In a two-stage vane pump, the second stage's rotor is driven end-on by the first. 3,000 a year.

Datum: axis and the stage's front face, z rearward, mm.
- Stage: 20 long, bore 74, centred 5 below the axis. The rotor clears its top and both end faces by 0.03.
- Two opposite vanes, 5.95 thick and 22.5 high, slide 10. Springs 4 across push between them at z 5 and 15.
- Drive: a tongue 5.9 wide, z −15.5 to −10.5; at most 2.5 Nm at 1,400 rpm.
- Bronze bushes, 16 bore: z −10.3 to −0.3 and 20.3 to 36.3. A seal lip follows and must survive assembly.
- Gas load: 0.1 MPa on the drum.
- Oil impeller at z 57: 1.5 sheet, its 10.2 hole flatted to 7.2, under an M4 screw and washer.

The bore's top lies 32 mm above the axis, so a drum of 63.94 mm leaves the 0.03 mm gap. It is 19.94 mm long for the same play at each end.

Drum and journals are one piece of 42CrMo4, turned, slotted and ground. This steel can be induction hardened where bushes, seal and tongue rub. The gas pushes with 0.1 MPa x 64 x 20 mm = 128 N. The drum's middle is 15 mm from that of the short bush and 18 mm from that of the long one, so the short bush takes 128 x 18 / 33 = 70 N. On some 9 mm of its length that is 0.5 MPa.

The vane slots are 6 mm wide and stop 9 mm from the axis. A vane pushed fully in still has 0.5 mm behind it, and the cutter passes clear of the 15.97 mm journals. Two 4.5 mm holes through the web let the springs reach both vanes.

The front end has a 6 mm fork, 4.8 mm deep, for the tongue. The rear end tapers to ease the seal's lip over it. Its flatted stub is 1.3 mm long, shorter than the impeller's sheet, so the washer clamps the impeller.

CAD program (FreeCAD, mm):

```python
"""Second rotor."""

import math

import FreeCAD as App
import Part
from FreeCAD import Vector

PITCH = {3: 0.5, 4: 0.7, 5: 0.8, 6: 1, 10: 1, 12: 1.5, 16: 1.5, 22: 1.5}
VALVE_TAP = (9.5, 12)
ROTOR_D = 64
SHAFT_D = 16
PLAY = 0.03
FRONT_T = 16
FIRST_L = 50
CENTRE_T = 26
SECOND_L = 20
CENTRE_X = FRONT_T + FIRST_L
SECOND_X = CENTRE_X + CENTRE_T
CENTRE_BUSH_L = 10
SLOT_W = 6
SLOT_FLOOR = 9
SPRING_HOLE = 4.5
SPRING_SPAN = {FIRST_L: 30, SECOND_L: 10}
JOINT_R = 7.5
TONGUE_L = 5
FORK_L = 4.8
STUB_D, STUB_FLATS, STUB_L, IMPELLER_X = 10, 7, 1.3, 149
JOURNAL_R, ROTOR_R = (SHAFT_D - PLAY) / 2, ROTOR_D / 2 - PLAY
FORK_END = 0.5 - (CENTRE_T + TONGUE_L) / 2
STUB_Z = IMPELLER_X - SECOND_X


def drum(length):
    return [(JOURNAL_R, PLAY), (ROTOR_R, PLAY), (ROTOR_R, length - PLAY), (JOURNAL_R, length - PLAY)]


SECOND_ROTOR = [(JOINT_R - 0.5, FORK_END), (JOINT_R, FORK_END + 0.5), (JOINT_R, -CENTRE_BUSH_L), (JOURNAL_R, 0.5 - CENTRE_BUSH_L), *drum(SECOND_L),
                (JOURNAL_R, STUB_Z - 2.5), (JOURNAL_R - 1, STUB_Z)]


def tapped(shape, z, d, depth, drilled):
    down = Vector(0, 0, -1)
    shape = shape.cut(Part.makeCylinder(d / 2, depth, Vector(0, 0, z), down))
    return shape.cut(Part.makeCylinder((d - PITCH[d]) / 2, drilled, Vector(0, 0, z), down))


def turned(outline):
    points = [(0, outline[0][1]), *outline, (0, outline[-1][1]), (0, outline[0][1])]
    profile = Part.Face(Part.makePolygon([Vector(r, 0, z) for r, z in points]))
    return profile.revolve(Vector(0, 0, 0), Vector(0, 0, 1), 360)


def spring_places(length):
    return [(length + side * SPRING_SPAN[length]) / 2 for side in (-1, 1)]


def rotor(outline, length):
    piece = turned(outline)
    for x in (SLOT_FLOOR, -SLOT_FLOOR - ROTOR_D):
        piece = piece.cut(Part.makeBox(ROTOR_D, SLOT_W, length, Vector(x, -SLOT_W / 2, 0)))
    for z in spring_places(length):
        piece = piece.cut(Part.makeCylinder(SPRING_HOLE / 2, 2 * SLOT_FLOOR, Vector(-SLOT_FLOOR, 0, z), Vector(1, 0, 0)))
    return piece


def stub():
    r, y = STUB_D / 2, STUB_FLATS / 2
    x = math.sqrt(r ** 2 - y ** 2)
    a, b = Vector(x, -y, STUB_Z), Vector(x, y, STUB_Z)
    c, d = Vector(-x, y, STUB_Z), Vector(-x, -y, STUB_Z)
    outline = Part.Wire([
        Part.Arc(a, Vector(r, 0, STUB_Z), b).toShape(),
        Part.LineSegment(b, c).toShape(),
        Part.Arc(c, Vector(-r, 0, STUB_Z), d).toShape(),
        Part.LineSegment(d, a).toShape(),
    ])
    return Part.Face(outline).extrude(Vector(0, 0, STUB_L))


piece = rotor(SECOND_ROTOR, SECOND_L)
piece = piece.cut(Part.makeBox(SHAFT_D, SLOT_W, FORK_L, Vector(-SHAFT_D / 2, -SLOT_W / 2, FORK_END)))
piece = piece.fuse(stub()).removeSplitter()
piece = tapped(piece, STUB_Z + STUB_L, 4, *VALVE_TAP)

result = piece.removeSplitter()
Part.show(result)
```
